- The rail that an outdoor electrical cabinet of up to 125 kg hangs on. The fitter screws it to the wall first, hooks the cabinet on, then slides it about 40 mm sideways.
- Datum: the wall's face, and the level on which the cabinet rests.
- The cabinet's back is 5 mm off the wall.
- Two level seats on the cabinet, 1.5 mm thick and 77 mm long, rest on the rail; their outer ends are 500 mm apart.
- Between them a hook 340 mm long and 1.5 mm thick hangs behind the rail, against the wall, to 24 mm below the datum.
- Load: 1,230 N down, about 130 N away from the wall.
- The wall has wooden studs 406.4 mm apart, for 6 mm screws.
- 2,000 a year.

Everything must happen within 5 mm of depth, so the rail is one sheet with a shallow offset: a lip flat on the wall and a leg that stands off it. In 2 mm sheet the leg leaves 3 mm behind it for the 1.5 mm hook. It is 27 mm high, which clears the hook's 24.

Galvanised steel is punched and countersunk on the turret, then offset on the brake. It stays as galvanised, with no paint for the cabinet to scrape off as it slides.

The seats press on the top edge with 1,230 / (2 x 77 x 1.5) = 5.3 MPa. At 540 mm the rail is longer than the 500 mm across the seats.

Eleven screw holes stand 50.8 mm apart. Eight pitches make 406.4 mm, so three pairs of holes match two studs. The countersinks let the heads in far enough to pass under the cabinet's back, 3 mm in front of the lip.

CAD program (OpenSCAD, mm):

```openscad
// Wall channel. The screws' heads stand 1.6 out of their countersinks, in 3 of room.
// Y is up, and Z points away from the wall: the wall's face is Z = -5, and the cabinet rests at Y = 27.

$fn = 96;
eps = 0.01;

JOGGLE = 20;
STAND_OFF = 5;  // air behind the cabinet
CLEAT_LEG = 27;
CLEAT_LIP = 22;
CHANNEL_L = 540;
CHANNEL_T = 2;  // sheet, and the inside radius of its bends
// for countersunk wood screws 6, DIN 7997, into studs at 16 in
WALL_SINK = 9.4;
WALL_HOLE_PITCH = 50.8;
WALL_HOLES = 11;
M6_CLEAR = 6.6;

function way(a, b) = atan2(b.y - a.y, b.x - a.x);
function left(angle) = [-sin(angle), cos(angle)];

// Arc at corner p, as pairs of a point on the line and the direction into the metal.
function bend(a, p, b, t, r) =
    let (
        w = way(a, p),
        turn = way(p, b) - w,
        side = sign(turn),
        radius = side > 0 ? r + t : r,
        start = p - radius * tan(abs(turn) / 2) * [cos(w), sin(w)],
        centre = start + side * radius * left(w),
        steps = ceil($fn * abs(turn) / 360)
    )
    [for (k = [0 : steps])
        let (l = left(w + turn * k / steps))
        [centre - side * radius * l, l]];

// Section of a bent sheet: the metal lies to the left of the line, and r is the inside radius of all bends.
module bent(line, t, r) {
    last = len(line) - 1;
    skin = [
        [line[0], left(way(line[0], line[1]))],
        for (i = [1 : last - 1]) each bend(line[i - 1], line[i], line[i + 1], t, r),
        [line[last], left(way(line[last - 1], line[last]))]
    ];
    polygon([
        for (s = skin) s[0],
        for (i = [len(skin) - 1 : -1 : 0]) skin[i][0] + t * skin[i][1]
    ]);
}

// Sheet with its bends along X; the line is in Y and Z.
module fold_across(line, x0, x1, t, r) {
    translate([x0, 0, 0])
        rotate([90, 0, 90])
            linear_extrude(height = x1 - x0)
                bent(line, t, r);
}

// Length that a slope takes.
function run(rise, angle) = rise / tan(angle);

// From a lip on the wall to a leg on the cabinet's back.
function cleat_line(t, slope) =
    let (length = run(STAND_OFF - t, slope))
    [[-length - CLEAT_LIP, -STAND_OFF], [-length, -STAND_OFF], [0, -t], [CLEAT_LEG, -t]];

CHANNEL_LINE = cleat_line(CHANNEL_T, JOGGLE);
WALL_SCREWS = [for (k = [0 : WALL_HOLES - 1])
    [(k - floor(WALL_HOLES / 2)) * WALL_HOLE_PITCH, CHANNEL_LINE[0].x + WALL_SINK]];

// Countersunk hole through the lip, from its back at z = 0.
module wall_hole() {
    translate([0, 0, -eps])
        cylinder(d = M6_CLEAR, h = CHANNEL_T + 2 * eps);
    cylinder(r1 = WALL_SINK / 2 - CHANNEL_T, r2 = WALL_SINK / 2 + eps, h = CHANNEL_T + eps);
}

module channel() {
    difference() {
        fold_across(CHANNEL_LINE, -CHANNEL_L / 2, CHANNEL_L / 2, CHANNEL_T, CHANNEL_T);
        for (p = WALL_SCREWS)
            translate([p.x, p.y, -STAND_OFF])
                wall_hole();
    }
}

channel();
```
